A power board with up to 750 V on its solder side stands 12.9 mm in front of an earthed aluminium plate. Cover the plate, so that a loose strand or a bent pin cannot bridge the gap. Positions are (y, z) in mm: back from the drive's front, and up from its bottom.

The board covers 16 to 197 by 36 to 228, and the plate starts at y 13.5. A terminal strip fills the space up to y 33, but with its ears it spans only z 37 to 193. Above it the board carries a live charge lamp on its solder side, at 20, 213. The lamp's light pipe comes through a slot in the plate, 6 high, which runs from the plate's front edge back to y 23.

Keep these free:
- a cooling pad, 26 x 90, at 142, 125;
- eight posts, 7.4 across, at 44, 109.5; 44, 197; 184, 76; 184, 158; 84, 40; 184, 43; 60, 223; 184, 223.5;
- two bosses, 8.6 across, at 82, 54 and 82, 182;
- a cable grommet, 19 across, at 70, 207;
- an air hood, 60 wide round y 132, up to z 57.1.

The plate may reach 100 C. 4000 a year.

Nothing loads this part, so a film stuck to the plate is enough. I take self-adhesive polyester, 0.25 mm thick. It insulates far beyond 750 V, bears 100 C and uses almost none of the 12.9 mm gap. A steel-rule die cuts outline and holes in one stroke, and costs little at this volume.

With its tongue the sheet is 185 x 195.5 mm. It starts 3 mm behind the terminal strip and reaches 1.5 to 2 mm past the board's other edges, so that a pin at the board's rim still faces film.

A straight front edge would miss the corner above the terminal strip: about 20 x 35 mm of bare plate, from y 16 to 36 and z 193 to 228, would face the board and its live lamp. So the sheet has a tongue there, from y 14 to 36 and z 194 to 229.5, which stays 1 mm clear of the strip's ear. Its notch for the light pipe, from z 209 to 217 and back to y 24, leaves 1 mm round the plate's slot.

The cut-outs follow what stands on the plate: 0.5 mm round the posts, the bosses and the pad, and 1 mm round the grommet. A steel-rule die is true to about 0.25 mm, and posts cast with the plate to about 0.2 mm, together 0.45 mm. With only 0.2 or 0.3 mm round posts and bosses, the film could catch on them and not lie flat, so their holes are 8.4 and 9.6 mm. The pad's opening matters most, since film under the power module would block its heat.

The model, in FreeCAD:

```python
"""Insulating sheet. Its x is the brief's y and its y the brief's z, from the same corner; z = 0 lies on the plate."""

import FreeCAD as App
import Part
from FreeCAD import Vector

FAN = 60
FAN_AT = (-10, 132, 33)
FAN_WINDOW = (40, 22)
HOOD_T = 1.5
MODULE_AT = (142, 125)
MODULE_PAD = (26, 90)  # narrower than the module, which keeps 6 mm between its leads and earth
RESISTOR_AT = (82, 118)
RESISTOR_HOLES = 128
RESISTOR_SCREWS = [(RESISTOR_AT[0], RESISTOR_AT[1] + s * RESISTOR_HOLES / 2) for s in (-1, 1)]
STANDOFFS = [(44, 109.5), (44, 197), (184, 76), (184, 158)]
BOARD_SCREWS = [(84, 40), (184, 43), (60, 223), (184, 223.5)]
POWER_BOARD = ((16, 36), (197, 228))
LEAD_HOLE_AT = (70, 207)
GROMMET = dict(hole=16, panel=2, bore=11, flange=19, lip=2)
STRIP_Y = (4, 33)
SHEET_FILM = 0.25
TONGUE_AT = (14, 194)  # its lower front corner, 2 mm past the board's edge and 1 mm above the terminal strip's ear
PIPE_Z, PIPE_NOTCH = 213, (10, 8)  # depth from the tongue's front edge, and height


def upright_edges(shape):
    return [e for e in shape.Edges if abs(e.CenterOfMass.z - SHEET_FILM / 2) < 1e-4]


def rounded_block(centre, length, width, radius):
    corner = Vector(centre[0] - length / 2, centre[1] - width / 2, 0)
    block = Part.makeBox(length, width, SHEET_FILM, corner)
    return block.makeFillet(radius, upright_edges(block))


def disc(centre, radius):
    return Part.makeCylinder(radius, SHEET_FILM, Vector(centre[0], centre[1], 0))


(y0, z0), (y1, z1) = (STRIP_Y[1] + 3, POWER_BOARD[0][1] - 2), (POWER_BOARD[1][0] + 2, POWER_BOARD[1][1] + 1.5)
sheet = Part.makeBox(y1 - y0, z1 - z0, SHEET_FILM, Vector(y0, z0, 0))
tongue = Part.makeBox(  # it runs on into the sheet
    y0 + 10 - TONGUE_AT[0], z1 - TONGUE_AT[1], SHEET_FILM, Vector(TONGUE_AT[0], TONGUE_AT[1], 0)
)
sheet = sheet.fuse(tongue).removeSplitter()

# round the outer corners; the inner one below the tongue stays sharp
inner_corner = Vector(y0, TONGUE_AT[1], SHEET_FILM / 2)
sheet = sheet.makeFillet(
    2, [e for e in upright_edges(sheet) if e.CenterOfMass.distanceToPoint(inner_corner) > 0.01]
)

cutouts = [
    # notch for the light pipe, open to the front
    rounded_block((TONGUE_AT[0], PIPE_Z), 2 * PIPE_NOTCH[0], PIPE_NOTCH[1], 2),
    rounded_block(MODULE_AT, MODULE_PAD[0] + 1, MODULE_PAD[1] + 1, 3),
    rounded_block(FAN_AT[1:], FAN + 1, 2 * (FAN_WINDOW[1] + 2 * HOOD_T), 1),
]
# 0.5 mm round posts and bosses, for the errors of die and casting
cutouts += [disc(p, 4.2) for p in STANDOFFS + BOARD_SCREWS]
cutouts += [disc(p, 4.8) for p in RESISTOR_SCREWS]
cutouts.append(disc(LEAD_HOLE_AT, GROMMET["flange"] / 2 + 1))

result = sheet.cut(cutouts)
Part.show(result)
```
